A gearmotor behind a rail trolley drives its wheels through a chain on each side. This part carries the gearmotor from the trolley's two side plates. The datum is the gearbox's output axis; the trolley lies ahead.

- The side plates' outer faces are 82 each side of the middle. An M16 bolt through both sits 196 ahead and 26 below. M8 bolts sit 231 ahead and 29 below, and 161 ahead and 23 below.
- The gearbox's foot face is 50 below the axis, with four M8 threads 35 fore and aft and 28 to each side. A motor flange starts 95 behind the axis.
- The gearbox must shift about 5 back to tighten the chains.
- Chain guards fit outside, on M5 screws 45 ahead and behind, 22 below.
- Load: 17 kg of gearmotor and sprockets, and up to 1.25 kN of chain pull, on a line up to 192 from the M16 bolt.
- Damp barn; 60 a year.

The gearbox needs a floor under it and an arm to each side plate. One folded U gives both, with no weld between motor and trolley.

The part is 5 mm mild steel S235, laser-cut, folded and powder coated. The legs are drawn 164 apart inside, which is just the width over the plates. That leaves no play, and paint of about 0.08 on each of the four faces would make them bind by 0.3. They must be folded to 164.5 to slip over; the M16 bolt then draws them in. Ahead of the floor they run on as two arms, which taper toward the trolley and take its M16 and M8 bolts. The chains' pull turns the shelf about the M16 bolt with 1.25 kN × 192 mm = 240 N m. Through that hole, the two arms see about 80 MPa.

The floor ends 85 behind the axis, 10 short of the motor's flange. Its four 9 mm holes are slots, 6 longer toward the rear, so the gearbox slides back to tighten both chains together. The legs rise 25 above the axis. Their M5 holes are tapped straight into the 5 mm sheet, as the guards are light.

The part in CadQuery (millimetres):

```python
"""Motor shelf."""

import math
import cadquery as cq

BEND_RADIUS = {1.5: 1.5, 2: 2, 2.5: 2.5, 3: 4, 4: 5, 5: 6.5, 6: 12, 8: 12}  # inside, by thickness
CLEAR = {3: 3.4, 4: 4.5, 5: 5.5, 6: 6.6, 8: 9, 10: 11, 12: 13, 16: 17}  # bolt holes
CHAIN_06B = (9.525, 6.35, 5.72, 1.3, 8.2, 5.3)
MOTOR_SLOT = 6
TRAVEL_MOTOR = (50, 40, 39, 39, 95, 160, 120, 215)
MOTOR_FOOT = (35, 28)
RAIL_Z = 1182
RAIL_FLANGE = 6.3
CHEEK_X = 82
TREAD_D = 72
WHEEL_TEETH = 19
WHEEL_LINKS = 38
WHEEL_Y = (WHEEL_LINKS - WHEEL_TEETH) * CHAIN_06B[0] / 4
WHEEL_Z = RAIL_Z + RAIL_FLANGE + TREAD_D / 2
KING_Z = 1020
CLAMP_Y = 35
TRAVEL_LEAN, MOTOR_TILT = -52, -5
SHELF_T, SHELF_X, SHELF_FLOOR, SHELF_LEG = 5, (-250, 85), -125, (5, 25)
GUARD_SCREWS = [(-45, -22), (45, -22)]
SIDES = (-1, 1)


def polar(length, angle, start=(0, 0)):
    return start[0] + length * math.cos(math.radians(angle)), start[1] + length * math.sin(math.radians(angle))


def setback(t):
    """From the outside of a square bend to where the sheet is flat again."""
    return BEND_RADIUS[t] + t


def loop_span(chain, teeth, links):
    """Between the axes of two sprockets that share a roller chain."""
    pitch, (n1, n2) = chain[0], teeth
    r1, r2 = (pitch / 2 / math.sin(math.pi / n) for n in teeth)
    span = links * pitch / 2
    for _ in range(8):
        skew = math.degrees(math.asin((r1 - r2) / span))
        run = (links - n1 * (0.5 + skew / 180) - n2 * (0.5 - skew / 180)) / 2
        span = run * pitch / math.cos(math.radians(skew))
    return span


GEARBOX = polar(loop_span(CHAIN_06B, (WHEEL_TEETH, 21), 72), TRAVEL_LEAN, (WHEEL_Y, WHEEL_Z))
CLAMPS = [(side * CLAMP_Y, KING_Z) for side in SIDES]
SHELF_OUT = CHEEK_X + SHELF_T


def from_gearbox(at):
    """A (y, z) point of the machine, in the frame of the tilted gearbox."""
    y, z = at[0] - GEARBOX[0], at[1] - GEARBOX[1]
    tilt = math.radians(MOTOR_TILT)
    return y * math.cos(tilt) + z * math.sin(tilt), z * math.cos(tilt) - y * math.sin(tilt)


def trough(half_width, bottom, radius):
    """A block as long and as high as the folded sheet, with its lower long edges rounded."""
    return (
        cq.Workplane("XY", origin=(0, SHELF_FLOOR, bottom))
        .box(2 * half_width, SHELF_X[1] - SHELF_FLOOR, SHELF_LEG[1] - bottom, centered=(True, False, False))
        .edges("|Y and <Z")
        .fillet(radius)
    )


def holes(points, d):
    """Pins along x through both cheeks, at (y, z) points."""
    return cq.Workplane("YZ").pushPoints(points).circle(d / 2).extrude(SHELF_OUT, both=True)


floor = -TRAVEL_MOTOR[0] - SHELF_T
shelf = trough(SHELF_OUT, floor, setback(SHELF_T)).cut(
    trough(CHEEK_X, floor + SHELF_T, BEND_RADIUS[SHELF_T])
)

foot = floor + setback(SHELF_T)
cheek = (
    cq.Workplane("YZ", origin=(CHEEK_X, 0, 0))
    .polyline([
        (SHELF_X[0], foot),
        (SHELF_FLOOR, foot),
        (SHELF_FLOOR, SHELF_LEG[1]),
        (SHELF_X[0], SHELF_LEG[0] - 10),
    ])
    .close()
    .extrude(SHELF_T)
    .edges("|X and <Y")
    .fillet(8)
)
shelf = shelf.union(cheek).union(cheek.mirror("YZ"))

shelf = (
    shelf
    .cut(holes([from_gearbox((0, KING_Z))], CLEAR[16]))
    .cut(holes([from_gearbox(at) for at in CLAMPS], CLEAR[8]))
    .cut(holes(GUARD_SCREWS, 5))  # M5
)

motor_slots = (
    cq.Workplane("XY", origin=(0, MOTOR_SLOT / 2, floor))
    .rarray(2 * MOTOR_FOOT[1], 2 * MOTOR_FOOT[0], 2, 2)
    .slot2D(MOTOR_SLOT + CLEAR[8], CLEAR[8], 90)
    .extrude(SHELF_T)
)
shelf = shelf.cut(motor_slots)

result = shelf
```
